The robot's sprung front bumper needs a piece under its lower edge that keeps it on the chassis and limits its outward travel.

Datum: robot centre at floor level; x forward, y left, z up.

- Bumper: lower edge z 19.5, outer radius 169.9, with a lip out to 172.5 ahead of x 15, ends on 0.866x + 0.5|y| = 79. Eight bosses for 2.2 mm screws end at z 20.5, radius 164, at ±14, ±40, ±68, ±85°.
- Motion: 4 mm back or 2.2 mm sideways; when it is 2.2 mm to the side, buffers on the chassis stop it at 2.2 mm back. Springs push out with 2 to 4.7 N. A side knock must also drive it back.
- Chassis: radius 146 below a ledge at z 19.5, 153 above it. Pegs, 4 mm, at (12, ±150). Sensor pods 11.2 × 26.2 at radius 152, 0 and ±76°. Brush well, 36 mm, at (95, -104). Screw wells, 8 mm, at (139, ±51).

Allow 0.32% length scatter against the bumper. Stay above z 17. 60,000 a year.

The piece is a flat horseshoe, so I mould it in ABS, 2 mm thick from z 17.5 to 19.5.

Its inner edge has a radius of 148.5 about a point 2 mm ahead of centre. That clears the chassis through the whole travel, yet still reaches under the ledge. There it is thinned to 1.3 mm and hangs 0.7 mm clear.

Each peg sits in a notch. The rear edge is the outward stop, and a 45° edge turns a side knock into backward motion. The pod openings leave 4.6 mm ahead and to each side, for 4 mm of travel.

Scatter decides the holes. The two nose screws are 79 mm apart: 0.25 mm of scatter against 0.30 mm of room in 2.5 mm round holes. The farthest screws are 218 mm from the middle of that pair, so 0.70 mm. The other six holes are therefore slots that point there and give 0.75 mm. Screw heads sink 1.8 mm, flush, under conical collars.

The part in CadQuery (millimetres):

```python
"""Bumper strip."""

import math
import cadquery as cq

THIN = 1.6
CLEAR_S = 2.5
BOSS_S = 4.6
SIDES = (1, -1)  # left, right
BODY_R, BODY_TOP_R, SKIRT_Z, SHOULDER_Z = 170, 169.2, 13, 71.5
DRUM_R = 153
GAP_SLANT = 30
GAP_FRONT = 79
CONE_R = 146
LEDGE_Z = 19.5
FRAME_POSTS = [(46, -61), (34, 62), *[(x, s * y) for x, y in ((-17, 150), (139, 51), (-75, 85)) for s in SIDES]]
BUMPER_TRAVEL = 4
STRIP_Z = 17.5
STRIP_SCREW_R = 164
STRIP_ANGLES = (14, 40, 68, 85)
STRIP_SEAT_Z, STRIP_COLLAR_Z, STRIP_HEAD_D = 19.3, 20.5, 4.6  # the screws' heads lie sunk in the strip, under conical collars
STRIP_SLOT = 0.6
PEG, PEG_D, BUMPER_FLOAT = (12, 150), 4, 2.2  # the bumper's outer stop, and how far it gives sideways
STRIP_PLAY = 0.7
CLIFF_R = 152
CLIFF_ANGLES = (0, 76, -76)
CLIFF_SIZE = (8, 23)
BRUSH = (95, -104)
BRUSH_WELL_D = 36


def polar(r, angle):
    return r * math.cos(math.radians(angle)), r * math.sin(math.radians(angle))


def tan(angle):
    return math.tan(math.radians(angle))


def wall_r(z):
    """Radius of the body's outer wall, which leans in toward the top."""
    return BODY_R - (BODY_R - BODY_TOP_R) * (z - SKIRT_Z) / (SHOULDER_Z - SKIRT_Z)


def level(z):
    return cq.Workplane("XY", origin=(0, 0, z))


def gap_x(distance, y):
    """X of the slanted flank gap's edge at this y."""
    return (distance - y * math.sin(math.radians(GAP_SLANT))) / math.cos(math.radians(GAP_SLANT))


def ahead_of_gap(z0, z1):
    left = [(gap_x(GAP_FRONT, 125), 125), (gap_x(GAP_FRONT, 185), 185), (190, 185)]
    right = [(x, -y) for x, y in reversed(left)]
    return level(z0).polyline(left + right).close().extrude(z1 - z0)


STRIP_SCREWS = [polar(STRIP_SCREW_R, s * a) for a in STRIP_ANGLES for s in SIDES]


def strip_holes(width, z0, z1, taper=0):
    """The two round holes at the nose locate the strip. The others are slots that point between them, so that strip and bumper may shrink unlike."""
    nose = STRIP_SCREWS[0][0]
    holes = level(z0).pushPoints(STRIP_SCREWS[:2]).circle(width / 2)
    for x, y in STRIP_SCREWS[2:]:
        angle = math.degrees(math.atan2(y, x - nose))
        holes = holes.pushPoints([(x, y)]).slot2D(2 * STRIP_SLOT + width, width, angle)
    return holes.extrude(z1 - z0, taper=taper)


def peg_notch(side):
    """The peg rests in its rear corner. A knock on the flank runs the 45 degree edge along the peg, so that the bumper moves back as well as in."""
    rear, corner, outer = PEG[0] - PEG_D / 2, PEG[1] + PEG_D / 2 * tan(22.5) + 0.1, PEG[1] + PEG_D / 2 + BUMPER_FLOAT + 0.3
    front = PEG[0] + PEG_D / 2 + BUMPER_TRAVEL + 6
    points = [(rear, CONE_R - 2), (rear, corner), (rear + outer - corner, outer), (front, outer), (front, CONE_R - 2)]
    return level(STRIP_Z).polyline([(x, side * y) for x, y in points]).close().extrude(LEDGE_Z - STRIP_Z)


def swept(r, z0, z1):
    """Room for a round wall of the chassis, wherever the bumper is pushed."""
    return level(z0).moveTo(BUMPER_TRAVEL / 2, 0).circle(r + BUMPER_FLOAT + 0.3).extrude(z1 - z0)


def make_bumper_strip():
    height = LEDGE_Z - STRIP_Z
    strip = (
        level(STRIP_Z)
        .circle(wall_r(LEDGE_Z))
        .extrude(height)
        .intersect(ahead_of_gap(STRIP_Z, LEDGE_Z))
        .cut(swept(CONE_R, STRIP_Z, LEDGE_Z))
        .cut(swept(DRUM_R, LEDGE_Z - STRIP_PLAY, LEDGE_Z))  # slides under the chassis' ledge
    )

    length, width = [size + 2 * (THIN + BUMPER_TRAVEL + 0.6) + k for size, k in zip(CLIFF_SIZE, (12, 0))]
    cliff = level(STRIP_Z).moveTo(CLIFF_R - 6, 0).rect(length, width).extrude(height).edges("|Z").fillet(5)
    for angle in CLIFF_ANGLES:
        strip = strip.cut(cliff.rotate((0, 0, 0), (0, 0, 1), angle))

    strip = strip.cut(level(STRIP_Z).pushPoints([BRUSH]).circle((BRUSH_WELL_D + 4) / 2).extrude(height))
    strip = strip.cut(level(STRIP_Z).pushPoints(FRAME_POSTS[4:6]).circle(9 / 2).extrude(height))
    for side in SIDES:
        strip = strip.cut(peg_notch(side))

    return (
        strip.union(strip_holes(BOSS_S + 2, LEDGE_Z, STRIP_COLLAR_Z, 45))
        .cut(strip_holes(STRIP_HEAD_D, STRIP_Z, STRIP_SEAT_Z))
        .cut(strip_holes(CLEAR_S, STRIP_SEAT_Z, STRIP_COLLAR_Z))
    )


result = make_bumper_strip()
```
